This coil former guides the flat iron plunger that lobs a soccer robot's ball. Datum: the plunger's axis, midway between two walls.
- Plunger: 27 x 4 mm, sliding fore and aft by 20 mm at up to 7 m/s.
- The walls' inner faces are 40 apart; each is 6 thick, with an opening 33.5 wide that starts at the robot's floor, 2.2 below the axis, and ends 3.25 above it. Floor and openings are to hold the part.
- Between the walls the floor is open. Room there: 34.3 wide, from 5.6 below to 5.8 above the axis.
- Winding: 215 turns of 0.56 mm enamelled wire, 36 g, as close to the plunger as possible.
- Each shot takes at most 87 J from capacitors at 190 V.
- Twelve a year.

A thin rectangular tube with flanges and feet would need a costly mould or several glued pieces. Printed from PA12 powder it comes out whole, and the nylon insulates the winding and lets the iron slide.

The slot is 27.5 x 4.5, with 0.25 mm of play all round. The tube's wall is only 0.8, since every tenth there moves copper away from the iron.

The winding space is 33 long and 2.4 deep: 79 mm² for 215 turns, or 0.37 mm² each. The flanges are 1.5 thick in front and 5.1 behind. With the winding space that makes 39.6, which is 0.4 less than the gap between the walls. Powder printing holds only about ±0.3 mm: a part of the full 40 could come out 0.3 too long to go in, while this one keeps at least 0.1 of play. With the front flange against its wall, the rear foot ends 0.4 short of the rear wall's outer face, so it doesn't stick out when a shot's recoil pushes the part back.

A foot 33 wide fills each wall's opening, with 0.2 mm to spare above. The slot cuts through the feet's undersides, so the floor closes the guide there, 0.2 below the plunger.

Even if all 87 J stayed in the copper, it would warm by 87/(0.036 × 385) = 6 K a shot.

The part in FreeCAD (millimetres):

```python
"""Chip bobbin. Its ends stand on the base plate, and the walls hold them down; Z looks forward."""

import FreeCAD as App
import Part
from FreeCAD import Vector

DECK_T = 3
BASE_Z = 7
FLOOR = BASE_Z + DECK_T  # the face that everything in the chassis stands on
CHIP_Z = 12.2
WALL_FRONT = -26
WALL_REAR = 20
WALL_T = 6
COIL_BAY, FLANGE_T = WALL_REAR - WALL_FRONT - WALL_T, 1.5
SLAB_W, SLAB_T, SLAB_PLAY, SLAB_TUBE, SLAB_COIL = 27, 4, 0.25, 0.8, 2.4  # the flat chip plunger
CHIP_COIL_L, BOBBIN_FOOT_HALF = 33, 16.5
BOBBIN_PLAY = 0.4  # the body is so much shorter than the gap between the walls, since printing holds about 0.3


def block(width, height, z, length, radius=0):
    """A box centred on the Z axis, from z upwards, with its edges along Z rounded."""
    box = Part.makeBox(width, height, length, Vector(-width / 2, -height / 2, z))
    if radius:
        edges = [e for e in box.Edges if abs(e.CenterOfMass.z - (z + length / 2)) < 1e-3]
        box = box.makeFillet(radius, edges)
    return box


SLOT_SIZE = (SLAB_W + 2 * SLAB_PLAY, SLAB_T + 2 * SLAB_PLAY)
TUBE_SIZE = tuple(v + 2 * SLAB_TUBE for v in SLOT_SIZE)
WINDING_SIZE = tuple(v + 2 * SLAB_COIL for v in TUBE_SIZE)

part = block(*WINDING_SIZE, BOBBIN_PLAY - COIL_BAY / 2, COIL_BAY - BOBBIN_PLAY, 2)

# winding space
coil_z = COIL_BAY / 2 - FLANGE_T - CHIP_COIL_L
winding = block(*WINDING_SIZE, coil_z, CHIP_COIL_L)
winding = winding.cut(block(*TUBE_SIZE, coil_z, CHIP_COIL_L, 1))
part = part.cut(winding)

foot_y = FLOOR - CHIP_Z
foot = Part.makeBox(2 * BOBBIN_FOOT_HALF, TUBE_SIZE[1] / 2 - foot_y, WALL_T, Vector(-BOBBIN_FOOT_HALF, foot_y, 0))
top_corners = [e for e in foot.Edges if abs(e.CenterOfMass.z - WALL_T / 2) < 1e-3 and e.CenterOfMass.y > 0]
foot = foot.makeFillet(1.5, top_corners)
feet = [foot.translated(Vector(0, 0, z)) for z in (COIL_BAY / 2, BOBBIN_PLAY - COIL_BAY / 2 - WALL_T)]
part = part.multiFuse(feet).removeSplitter()

part = part.cut(block(*SLOT_SIZE, -COIL_BAY / 2 - WALL_T, COIL_BAY + 2 * WALL_T))

result = part.removeSplitter()
Part.show(result)
```
